Some of our model planes steer with two wire rods, pulled from opposite sides of the servo's shaft. This lever connects them.

The shaft ends in a spline with 40 teeth, 4.8 mm over the tips and 4.5 mm at the roots. It stands 3.0 mm out of the case, and its last 2.7 mm are splined. The lever is pushed on by hand, with about 30 N, and must stay on until its screw is in. The screw is 2 mm thick and 4 mm long under a 4.5 mm flange, and should enter the shaft by about 3 mm. Its pilot hole is 3.7 mm deep.

The rods are 1.0 mm wire. Give each at least five lever lengths, the longest 12 mm or more. The shaft delivers up to 0.184 N m. Lever and screw may stand 4.5 mm above the spline's end. Planes are used outdoors. We pack one with every servo, 200,000 a year.

Each arm has six 1.2 mm holes at 2.1 mm pitch, from 4.9 to 15.4 mm out. That leaves 0.9 mm between holes and 1.0 mm at the tip, so the lever is 34 mm long.

A pull at the outermost hole is 184/15.4 = 12 N. It bends the 1.5 mm thick arm most at the hub's edge, with about 17 MPa. Damp PA6 bears about 45, so plain nylon is enough, injection moulded. The arms taper from 5.8 mm at the hub's edge to 3.8 mm at the tip, as the bending falls off.

The hub is 7.3 mm across and 4 mm high. Its splined socket is 2.3 mm deep and 0.03 mm tight, which holds the lever until the screw is in. The screw's flange sits in a recess 0.8 mm deep. That leaves a floor of 0.9 mm under it, so the 4 mm screw enters the shaft by 3.1 mm. The outer face is flat and serves as the mould's parting plane.

The model, in CadQuery:

```python
"""Double horn, drawn upside down: its outer face lies at z = 0, and the splined socket opens upward."""

from math import acos, cos, degrees, radians, sin
import cadquery as cq

DRAFT, LEAD_IN = 0.5, 0.3
SPLINE_TEETH = 40
SPLINE_D = 4.8
SPLINE_ROOT_D = 4.5
HORN_GRIP = 0.03
HUB_D, HUB_H, ARM_T, ARM_ROOT_D, ARM_EDGE_R, HUB_EDGE_R = 7.3, 4.0, 1.5, 6.4, 0.3, 0.5
HORN_SOCKET_L, HORN_HOLE_D = 2.3, 2.3
HEAD_RECESS_D, HEAD_RECESS_L = 4.8, 0.8
DOUBLE_REACH, DOUBLE_TIP_D, DOUBLE_FIRST, DOUBLE_PITCH, DOUBLE_HOLES, DOUBLE_HOLE_D = 17.0, 3.8, 4.9, 2.1, 6, 1.2


def polar(radius, angle):
    return radius * cos(radians(angle)), radius * sin(radians(angle))


def spline_outline(grip=0.0):
    """The 40-tooth serration of the output, or smaller by grip that of a horn's socket."""
    pitch, tip, root = 360 / SPLINE_TEETH, (SPLINE_D - grip) / 2, (SPLINE_ROOT_D - grip) / 2
    tooth = [(root, -0.4), (tip, -0.1), (tip, 0.1), (root, 0.4)]
    return [polar(r, (k + part) * pitch) for k in range(SPLINE_TEETH) for r, part in tooth]


arms = 2
reach = DOUBLE_REACH
tip_d = DOUBLE_TIP_D
first = DOUBLE_FIRST
pitch = DOUBLE_PITCH
holes = DOUBLE_HOLES
hole_d = DOUBLE_HOLE_D

tip = reach - tip_d / 2
tangent = degrees(acos((ARM_ROOT_D - tip_d) / 2 / tip))
root_x, root_y = polar(ARM_ROOT_D / 2, tangent)
end_x, end_y = polar(tip_d / 2, tangent)
blade = (
    cq.Workplane("XY")
    .moveTo(root_x, root_y)
    .threePointArc((-ARM_ROOT_D / 2, 0), (root_x, -root_y))
    .lineTo(tip + end_x, -end_y)
    .threePointArc((reach, 0), (tip + end_x, end_y))
    .close()
    .extrude(ARM_T)
    .faces(">Z")
    .edges()
    .fillet(ARM_EDGE_R)
)

part = (
    cq.Workplane("XY")
    .circle(HUB_D / 2)
    .extrude(HUB_H, taper=DRAFT)
    .faces(">Z")
    .edges()
    .fillet(HUB_EDGE_R)
)
for k in range(arms):
    part = part.union(blade.rotate((0, 0, 0), (0, 0, 1), k * 360 / arms))

# The socket is a push fit, so the horn stays on before its screw goes in
socket = (
    cq.Workplane("XY", origin=(0, 0, HUB_H))
    .polyline(spline_outline(HORN_GRIP))
    .close()
    .extrude(-HORN_SOCKET_L)
)
lead_in = cq.Solid.makeCone(
    SPLINE_D / 2 - LEAD_IN,
    SPLINE_D / 2 + LEAD_IN / 3,
    LEAD_IN * 4 / 3,
    pnt=cq.Vector(0, 0, HUB_H - LEAD_IN * 4 / 3),
)
part = part.cut(socket).cut(cq.Workplane(obj=lead_in))
part = part.cut(cq.Workplane("XY").circle(HORN_HOLE_D / 2).extrude(HUB_H))
part = part.cut(cq.Workplane("XY").circle(HEAD_RECESS_D / 2).extrude(HEAD_RECESS_L))

hole_points = [polar(first + k * pitch, a * 360 / arms) for k in range(holes) for a in range(arms)]
part = part.cut(cq.Workplane("XY").pushPoints(hole_points).circle(hole_d / 2).extrude(ARM_T))

result = part
```
